A busbar adapter hangs on flat bars by plastic hooks. This piece adapts one hook to bars 5 or 10 mm thick, and the fitter changes the setting without any further parts.

Datum: the bar's top front edge; depth rearward, height up (mm).
- The hook's finger is 7 wide, from depth 12 to 15, and reaches down to -8.5. Behind it a rib 2.5 wide runs to depth 18.3.
- The hook's top is at height 11.5. Its arm, also 7 wide, rests on the bar's top, and a radius of 0.8 fills the corner between the arm's underside and the finger.
- The bar's rear face is at depth 5 or 10, and presses rearward with up to 105 N.
- When the adapter is lifted off, the bar drags the piece downward with about 11 N; it must stay on.
- At most 30 deep behind the bar's front face, and it may hang no more than 12 below the bar's top edge.
- 120,000 a year.

Two thicknesses call for two positions 5 mm apart. The block has two pockets, and the hook's finger sits in the front one for 10 mm bars and in the rear one for 5 mm bars. A gap between the pockets lets the finger's rib through. The jaw is 11.6 mm wide and hangs 10 mm down behind the bar, with a lead-in at its lower edge.

The block goes on from below, so the drag of the bar tries to pull it off. A tongue beside the hook, 1.4 mm thick, clicks over the hook's top. Its nose overlaps by 0.8 mm about 12 mm from the root, a strain of 1.5 × 1.4 × 0.8 / 12.2² = 1.1%. I estimate that it holds 20 N, to be tested.

PA6-GF30 V0 is stiff enough for the jaw and still takes that strain. Two plain mould halves form the piece without slides. A notch underneath takes a screwdriver.

The part in CadQuery (millimetres):

```python
"""Thickness block. Jaw behind the bar, z from the bar's top edge, y rearward with the bar's front face at 23. It is pushed down off its hook and up again until it clicks:
with the hook's finger in the front pocket for 10 mm bars, in the rear pocket for 5 mm bars."""

import math

import cadquery as cq

DRAFT = 0.5
PLAY = 0.2
BAR_FACE = 23
BAR_THIN = 5
BAR_THICK = 10
HOOK_WIDE, HOOK_Y, HOOK_Z, HOOK_R = 7, (35, 38), (-8.5, 11.5), 0.8  # z from the bar's top edge
SPINE, SPINE_Y = 2.5, 41.3  # rib behind the hook's finger
FOOT_WIDE, FOOT_Y, FOOT_Z, FOOT_NOTCH = 11.6, (35.5, 48.5), (-10, 13.5), 44.5
JAW = BAR_FACE + BAR_THICK
FOOT_IN, TONGUE, TONGUE_END, DETENT, JAW_LEAD = HOOK_WIDE / 2 + PLAY, 1.4, 41, 1, (0.9, 4.5)
RIB = 1.5


def about(middle, size):
    return middle - size / 2, middle + size / 2


def drafted(x, y, z, at=None):
    """Drafted pad over three spans. It narrows along its z span, and is true to size at its start or `at`."""
    start, end = z
    extra = 0 if at is None else 2 * abs(at - start) * math.tan(math.radians(DRAFT))
    return (
        cq.Workplane("XY", origin=(sum(x) / 2, sum(y) / 2, start))
        .rect(abs(x[1] - x[0]) + extra, abs(y[1] - y[0]) + extra)
        .extrude(end - start, taper=DRAFT)
    )


def prism(corners, amount):
    """A polygon in y and z, extruded both ways along x."""
    return cq.Workplane("YZ").polyline(corners).close().extrude(amount, both=True)


inner, shift = (-FOOT_IN, FOOT_IN), BAR_THICK - BAR_THIN
low, high = FOOT_Z
foot = (
    drafted(about(0, FOOT_WIDE), FOOT_Y, (0, high))
    .union(drafted(about(0, FOOT_WIDE), (JAW, FOOT_Y[1]), (0, low)))
    .cut(drafted(inner, (JAW, SPINE_Y + shift + PLAY), (high, 0), at=0))
)
# Two pockets with chamfered mouths, and a gap between them for the finger's rib
for near, far in (HOOK_Y, (HOOK_Y[0] + shift, SPINE_Y + shift)):
    foot = foot.cut(drafted(inner, (near, far + PLAY), (low, 0), at=0))
    foot = foot.cut(prism([(near - HOOK_R, 0), (near + 1, 0), (near + 1, -1 - HOOK_R)], FOOT_IN))
foot = foot.cut(drafted(about(0, SPINE + 3 * PLAY), (HOOK_Y[1], SPINE_Y), (low, 0), at=0))
# Lead-in for the bar, and a notch for a screwdriver
foot = foot.cut(prism([(JAW, low + JAW_LEAD[1]), (JAW, low), (JAW + JAW_LEAD[0], low)], FOOT_WIDE))
foot = foot.cut(drafted(about(0, FOOT_WIDE + 1), about(FOOT_NOTCH, 2.6), (low, low + 1.2)))
# Detent tongue that clicks over the hook and holds about 20 N
detent = (
    cq.Workplane("XZ", origin=(0, HOOK_Y[1], 0))
    .polyline([(-FOOT_IN, 0), (0.1 - FOOT_IN, HOOK_Z[1] - 0.05), (DETENT - FOOT_IN, HOOK_Z[1] + 0.7),
               (-FOOT_IN - PLAY, high), (-FOOT_IN - PLAY, 0)])
    .close()
    .extrude(HOOK_Y[1] - FOOT_Y[0] - PLAY)
)
foot = (
    foot.cut(drafted((-FOOT_WIDE, 0), (JAW, TONGUE_END + RIB), (high, 0), at=0))
    .union(drafted((-FOOT_IN - TONGUE, -FOOT_IN), (FOOT_Y[0], TONGUE_END), (0, high)))
    .union(detent)
)

result = foot
```
